- Insulating face of a Type 2 car charging connector (IEC 62196-2, female), 400 V, 32 A, outdoors at -25 to 40 °C.
- Depths from the front rim; x across, y up.
- Parking block that enters it: 33.5 long, 51.4 across at the rim, 50.7 at its tip, flat 18.6 up, with 14.5 and 10 mm bores, 29 deep, round the contacts.
- Five sockets, 8.5 mm with 10.5 mm collars: (0, 0), (±16, 0), (±8, -13.9). Two pilots, 5.4 with 7.4: (±8, 11.2).
- Socket mouths: earth (centre) 10.5 deep, pilots 20, others 13.5. Collars seat at 38.5.
- Retainer: at 44.5, screwed at (±18.5, 11.5) and (0, -22.5).
- Handle shells: 61 mm mouth; they hold this part between 41 and 45.
- Latches near 21: the car's on any of four sides; the parking one, 12 wide, on top.
- Leaning hand when parked: 150 N, 199.5 behind the rim.
- 4,000 a year.

Seven contacts must sit at fixed places, insulated from each other, in a body that also bears a leaning hand. One injection moulding in flame-retardant, glass-filled nylon does both.

- **Well:** 51.8 mm across at half depth and 35.5 deep. Its draft follows the block's taper and leaves 0.3 to 0.4 mm a side. The 1.4 mm fillet at its floor starts beyond the block's tip.
- **Tubes:** each socket has its own, ending 8 mm behind the rim. Each socket stops at its collar, 0.5 mm short of the step at its mouth.
- **Back:** the collars drop in from behind onto seats at 38.5 mm, and the retainer closes them in. Three bosses take its screws.
- **Flange:** 3 mm thick and 64.4 mm across, too wide for the shells' 61 mm mouth, so the nose cannot be pulled out.
- **Latch pockets:** 13 x 8 mm, with 1.9 mm of wall beneath. They lie across the mould's pull and need four slides.

The part in build123d (millimetres):

```python
"""Nose. Type 2 female: the well, seven tubes for the sockets, and a flange that the shells hold."""

import math
from build123d import *

PILOT_D, BOSS_D = 2.4, 6  # for 2.9 thread-forming screws
EARTH = {"PE": (0, 0)}
POWER = {"L1": (-16, 0), "N": (16, 0), "L2": (-8, -13.9), "L3": (8, -13.9)}
SIGNAL = {"CP": (8, 11.2), "PP": (-8, 11.2)}
WELL_R, WELL_FLAT, WELL_DEEP, TUBE_IN = 25.9, 18.9, 35.5, 8
POWER_SOCKET = dict(pin=6, bore=14.5, tube=13.8, mouth=13.5, body=8.5, collar=10.5, clear=6.4, band=6.9, band_l=10, waist=5.6, barrel=5.4, core=3.6, slot=5)
EARTH_SOCKET = POWER_SOCKET | dict(mouth=10.5)  # longer, so that earth makes first and breaks last
SIGNAL_SOCKET = dict(pin=3, bore=10, tube=9.3, mouth=20, body=5.4, collar=7.4, clear=3.4, band=3.8, band_l=8, waist=2.7, barrel=3, core=1.5, slot=2.6)  # the pilot breaks first
CONTACTS = ((list(EARTH.values()), EARTH_SOCKET), (list(POWER.values()), POWER_SOCKET), (list(SIGNAL.values()), SIGNAL_SOCKET))
MOUTH_GAP = 0.5
EDGE = 0.3
SHROUD_R, SHROUD_FLAT, NOSE_FLOOR, FLANGE_AT, NOSE_L, FLANGE_R = 30, 23, 3, 41.5, 44.5, 32.2
SEAT_AT = 38.5
FLOAT = 0.2
LOCK_AT, LOCK, LOCK_WALL = 21, (13, 8), 1.9  # pockets for the car's lock pin: above, below and at both sides
RIM_LEAD = 1.2
TUBE_LEAD = 0.8
WELL_FILLET = 1.4  # at the floor, beyond the reach of the male block
RETAINER_R = 27
RETAINER_FLAT = 20
RETAINER_SCREWS = [(-18.5, 11.5), (18.5, 11.5), (0, -22.5)]
DRAFT = 0.6
DOWN = (Align.CENTER, Align.CENTER, Align.MAX)


def keyed(r, flat):
    """The Type 2 outline: a circle with a flat on top."""
    with BuildSketch() as outline:
        Circle(r)
        with Locations((0, flat)):
            Rectangle(2 * r, r, align=(Align.CENTER, Align.MIN), mode=Mode.SUBTRACT)
    return outline.sketch


def slope(length, lean=DRAFT):
    return length * math.tan(math.radians(lean))


def pegs(places, d, z0, z1, grow=-1, mode=Mode.ADD):
    """Drafted pegs or holes, d across at z0, that narrow (or grow) toward z1."""
    with BuildSketch(Plane.XY.offset(z0)) as feet:
        with Locations(*places):
            Circle(d / 2)
    extrude(feet.sketch, z1 - z0, taper=-grow * DRAFT, mode=mode)


def lead_in(places, d, z):
    """Chamfers the mouths of holes that open upward at z."""
    with Locations(*((x, y, z) for x, y in places)):
        Cone(d / 2 - EDGE, d / 2 + EDGE, 2 * EDGE, align=DOWN, mode=Mode.SUBTRACT)


def faces_at(builder, z):
    return builder.faces().filter_by(Plane.XY).filter_by_position(Axis.Z, z - 0.01, z + 0.01)


FLOOR_BACK = WELL_DEEP + NOSE_FLOOR


def lock_pockets():
    """In the flat, then round the shroud from +y toward -x."""
    pockets = []
    for k, well in enumerate((WELL_FLAT, WELL_R, WELL_R, WELL_R)):
        with BuildPart() as pocket:
            with BuildSketch(Plane((0, well + LOCK_WALL, LOCK_AT), (1, 0, 0), (0, 1, 0))):
                RectangleRounded(*LOCK, 0.5)
            extrude(amount=2 * SHROUD_R, taper=-DRAFT)
        pockets.append(Rot(0, 0, 90 * k) * pocket.part)
    return pockets


with BuildPart() as nose:
    extrude(keyed(SHROUD_R, SHROUD_FLAT), FLANGE_AT, taper=-DRAFT)
    extrude(Pos(0, 0, FLANGE_AT) * keyed(FLANGE_R, SHROUD_FLAT + slope(FLANGE_AT)), NOSE_L - FLANGE_AT, taper=1)
    half = slope(WELL_DEEP / 2)
    extrude(keyed(WELL_R + half, WELL_FLAT + half), WELL_DEEP, taper=DRAFT, mode=Mode.SUBTRACT)
    fillet(faces_at(nose, WELL_DEEP).edges(), WELL_FILLET)
    chamfer(faces_at(nose, 0).edges(), RIM_LEAD)
    extrude(Pos(0, 0, FLOOR_BACK) * keyed(RETAINER_R + 0.3, RETAINER_FLAT + 0.3), NOSE_L - FLOOR_BACK, taper=-DRAFT, mode=Mode.SUBTRACT)
    for places, size in CONTACTS:
        pegs(places, size["tube"] + slope(WELL_DEEP - TUBE_IN), WELL_DEEP, TUBE_IN)
        pegs(places, size["collar"] + 3.4, FLOOR_BACK, NOSE_L)
        pegs(places, size["body"] + 1.5 * FLOAT, size["mouth"] - MOUTH_GAP, SEAT_AT, grow=1, mode=Mode.SUBTRACT)
        pegs(places, size["collar"] + FLOAT, SEAT_AT, NOSE_L, grow=1, mode=Mode.SUBTRACT)
        lead_in(places, size["collar"] + 2 * FLOAT, NOSE_L)
        pegs(places, size["pin"] + 0.5, TUBE_IN, size["mouth"], grow=1, mode=Mode.SUBTRACT)  # it leads the pin up to the socket
    chamfer([tip.outer_wire().edge() for tip in faces_at(nose, TUBE_IN)], TUBE_LEAD)
    pegs(RETAINER_SCREWS, BOSS_D, FLOOR_BACK, NOSE_L)
    pegs(RETAINER_SCREWS, PILOT_D, NOSE_L, WELL_DEEP + 1.4, mode=Mode.SUBTRACT)
    add(lock_pockets(), mode=Mode.SUBTRACT)

result = nose.part
```
